- Six of these hang a battery tray under the spine of a multirotor.
- The spine's underside and the tray's top face are 95 mm apart and parallel. Both plates have 3.4 mm holes for M3 screws, in line with each other. The screws reach 6 to 7 mm beyond the plates.
- Two packs slide in between the posts from behind. The nearest pack side is 15 mm from the posts' axes.
- Tray and packs weigh 2.9 kg. A landing gives 2.5 g downward, with 0.3 of that sideways.
- Dry outdoor use.
- Needed: 300 a year.

Downward, six posts share 2.9 x 2.5 x 9.81 = 71 N, only 12 N each. Sideways load bends them. Each takes 3.6 N, and with both ends held by the plates the moment is 3.6 x 95 / 2 = 170 N mm. A 6 mm bar with an M3 thread in it has 20 mm³ left: 9 MPa, where aluminium 6061-T6 yields at about 240. So the screws set the diameter, not the load: 6 mm leaves a 1.5 mm wall round the thread, and a seat 1 mm wide round the plates' 3.4 mm holes.

So I turn the posts from 6 mm aluminium bar, at full diameter, and face them to 95 mm. The square ends matter, since they keep the tray parallel and resist the sideways sway.

Each end has 10 mm of M3 thread, more than the screws' reach, so a screw always clamps its plate before it bottoms. The drilling runs 2.5 mm deeper for the tap. Small 0.3 mm chamfers keep burrs off the plates. The surface is 12 mm from the pack, so it slides in freely.

The part in CadQuery (millimetres):

```python
"""Cage post."""

import cadquery as cq

PITCH = {2.5: 0.45, 3: 0.5, 4: 0.7, 5: 0.8, 6: 1, 12: 1}
RUN_OUT = 2.5  # a blind tapped hole is drilled so much deeper than its thread
POST_D, POST_THREAD = 6, 10
CAGE_H = 95


def tapped(body, face, d, depth):
    body = body.faces(face).workplane(origin=(0, 0, 0)).hole(d, depth)
    return body.faces(face).workplane(origin=(0, 0, 0)).hole(d - PITCH[d], depth + RUN_OUT)


length = CAGE_H

r = POST_D / 2
post = cq.Workplane("XY").circle(r).extrude(length).faces("|Z").edges().chamfer(0.3)
for end in ("<Z", ">Z"):
    post = tapped(post, end, 3, POST_THREAD)

result = post
```
